- Upper half of the fairing round a drone's rotor arm and the motor pod at its end. The tube inside carries the thrust; the fairing carries only air loads, up to 30 m/s.
- Datum: the tube's axis; x outward from the boom's middle, z up, in mm.
- The tube is 22 across and ends at x 493. The boom's fairing ends at x 170.
- The lower half meets this one at z 0. Its half width there is 14.5 from x 250 to 380, 28 at 462, 46 at 536 and 28 at 612; it closes at 637.
- Inside the pod: a block 28 wide as far as x 489 and 37 at x 501, its top rising from z 12 at x 463 to z 15 at x 501; a controller 48 wide from x 568 to 600, up to z 7.5.
- Four M4 cap screws must be reached from above. Their heads, 7 across, lie at x 525 and 547.5, y ±11.3; they lean 4.5°, so that their axes pass the crown at x 523.3 and 545.8.
- Sun and rotor wash. 480 a year.

At 480 a year a thin, smooth shell with no load to carry is a job for vacuum forming. Polycarbonate survives knocks and forms cleanly, but plain sheet turns brittle in the sun: it must be a UV-protected grade, with the protected face outward. Because the shell is symmetrical about its middle, one tool serves all four arms.

The wall is 1 mm. Along the arm the crown's inside stands 11.1 mm above the axis, 0.1 mm off the tube: room for glue and no more, so the tube holds the shell straight.

Toward the pod the inside rises to 18.5 mm and widens to 90 mm, at x 536. It clears the block and the controller, but by only 0.5 mm over the block's corners at x 463, y ±14: there the inside stands 12.6 mm above the axis and the block 12.1 mm. The sides lean in by 1.5° from the seam so that the shell comes off its tool. The edge is trimmed 0.09 mm above the seam, half of the glue line between the two shells.

Four 9 mm holes over the motor's screws pass their 7 mm heads and the key, so the motor comes off without opening the bonded fairing.

The model, in CadQuery:

```python
"""Arm upper."""

import math

import cadquery as cq

SEAM = 0.18
DRAFT, SKIRT = 1.5, 8  # of the formed shells at their seam; how far their tools go on below it
ARM_DROOP = 4.5
ARM_ROOT, MOTOR_X, POD_TIP, ARM_WALL = 170, 536, 637, 1
ARM = [(160, 16, 14, 14, 2.2), (250, 14.5, 12.1, 12.1, 2), (380, 14.5, 12.1, 12.1, 2), (430, 17, 14.5, 13, 2), (462, 28, 21.5, 15.5, 2.1),
       (497, 40, 27, 18.5, 2.2), (536, 46, 29, 19.5, 2.2), (575, 42, 26, 17.5, 2.2), (612, 28, 17, 11.5, 2.1), (POD_TIP, 0, 0, 0, 2)]
MOUNT_DROP = 10.7  # the motor's face below the tube's axis
BOLT_CIRCLE = 32
ACCESS_HOLE = 9


def sin(degrees):
    return math.sin(math.radians(degrees))


def cos(degrees):
    return math.cos(math.radians(degrees))


def tan(degrees):
    return math.tan(math.radians(degrees))


def steps(start, end, count):
    return [start + (end - start) * k / count for k in range(count + 1)]


def faired(rows, x):
    """The row at x on a fair curve through the rows. A last row of no width is a round tip."""
    tip = rows[-1][0] if rows[-1][1] == 0 else None
    run = (lambda v: -math.sqrt(tip - v)) if tip else (lambda v: v)
    knots = [run(row[0]) for row in rows]
    k = min(max(sum(knot <= run(x) for knot in knots) - 1, 0), len(rows) - 2)
    span = knots[k + 1] - knots[k]
    t = (run(x) - knots[k]) / span

    def slope(j, column):
        rates = [((rows[i + 1][column] - rows[i][column]) / (knots[i + 1] - knots[i]), knots[i + 1] - knots[i]) for i in (j - 1, j) if 0 <= i < len(rows) - 1]
        (p, a), (q, b) = rates[0], rates[-1]
        return (p * b + q * a) / (a + b) if p * q else 0

    return [(1 + 2 * t) * (1 - t) ** 2 * rows[k][c] + t * t * (3 - 2 * t) * rows[k + 1][c] + span * t * (1 - t) * ((1 - t) * slope(k, c) - t * slope(k + 1, c)) for c in range(1, len(rows[0]))]


def girth(rows, x, inset):
    """Half width, depth, height and fullness at x, on a surface that lies inset under the skin."""
    here, behind, ahead = faired(rows, x), faired(rows, x - 0.05), faired(rows, x + 0.05)
    return [size - inset * math.hypot(1, (a - b) / 0.1) for size, b, a in zip(here[:3], behind, ahead)] + [here[3]]


def arch(x, half, rise, fullness, base=0.0, draft=DRAFT):
    """Half a section at x, from +y over the crown to -y; it leaves its base with draft."""
    points = []
    for angle in steps(0, 180, 16):
        reach = (abs(cos(angle)) ** fullness + abs(sin(angle)) ** fullness) ** (-1 / fullness)
        across, up = reach * cos(angle), reach * sin(angle)
        points.append(cq.Vector(x, across * (half - tan(draft) * rise * up), base + rise * up))
    ways = [cq.Vector(0, -tan(draft) * rise, way * rise) * (math.pi / 16) for way in (1, -1)]
    return cq.Edge.makeSpline(points, tangents=ways, parameters=list(range(17)), scale=False)


def stations(rows, start, end, count):
    """Closer together toward the tip and at both ends, where a loft would ripple."""
    tip = rows[-1][0]
    far, near = math.sqrt(tip - start), math.sqrt(tip - end)
    return [tip - (far + (near - far) * (t - 0.06 * sin(360 * t))) ** 2 for t in steps(0, 1, count)]


def closed(edge, *corners):
    points = [edge.endPoint(), *(cq.Vector(*corner) for corner in corners), edge.startPoint()]
    return cq.Wire.assembleEdges([edge, *(cq.Edge.makeLine(a, b) for a, b in zip(points, points[1:]))])


def half_body(rows, start, end, inset=0.0, skirt=False, count=40):
    """The upper half of a body. With a skirt it is the room inside a shell, and the tool that forms it."""
    sections = []
    for x in stations(rows, start, end, count):
        half, _, height, fullness = girth(rows, x, inset)
        past = 0.2 * skirt
        crown = arch(x, half, height + past, fullness, -past)
        sections.append(closed(crown, *[(x, way * (half + SKIRT * tan(5)), -SKIRT) for way in (-1, 1) if skirt]))
    return cq.Workplane(obj=cq.Solid.makeLoft(sections))


MOUNT_IN_ARM = cq.Location((MOTOR_X, 0, 0), (0, 1, 0), -ARM_DROOP) * cq.Location((0, 0, -MOUNT_DROP))


def spot(place, *point):
    return (place * cq.Location(point)).toTuple()[0]


def motor_screws(bolt_circle):
    return [(bolt_circle / 2 * cos(a), bolt_circle / 2 * sin(a)) for a in (45, 135, 225, 315)]


arm_room = half_body(ARM, ARM_ROOT - 3, POD_TIP - 1.8, ARM_WALL, skirt=True, count=48)

# What is trimmed off a shell at its seam
beyond_seam = (
    cq.Workplane("XY", origin=(400, 0, SEAM / 2))
    .rect(600, 400)
    .extrude(-2 * SKIRT)
)

# A hole over each of the motor's screws
arm_cutouts = (
    cq.Workplane("XY", origin=(0, 0, -50))
    .pushPoints([(spot(MOUNT_IN_ARM, x, y, 29)[0], y) for x, y in motor_screws(BOLT_CIRCLE)])
    .circle(ACCESS_HOLE / 2)
    .extrude(100)
)

result = (
    half_body(ARM, ARM_ROOT, POD_TIP - 0.5, count=48)
    .cut(arm_room)
    .cut(beyond_seam)
    .cut(arm_cutouts)
)
```
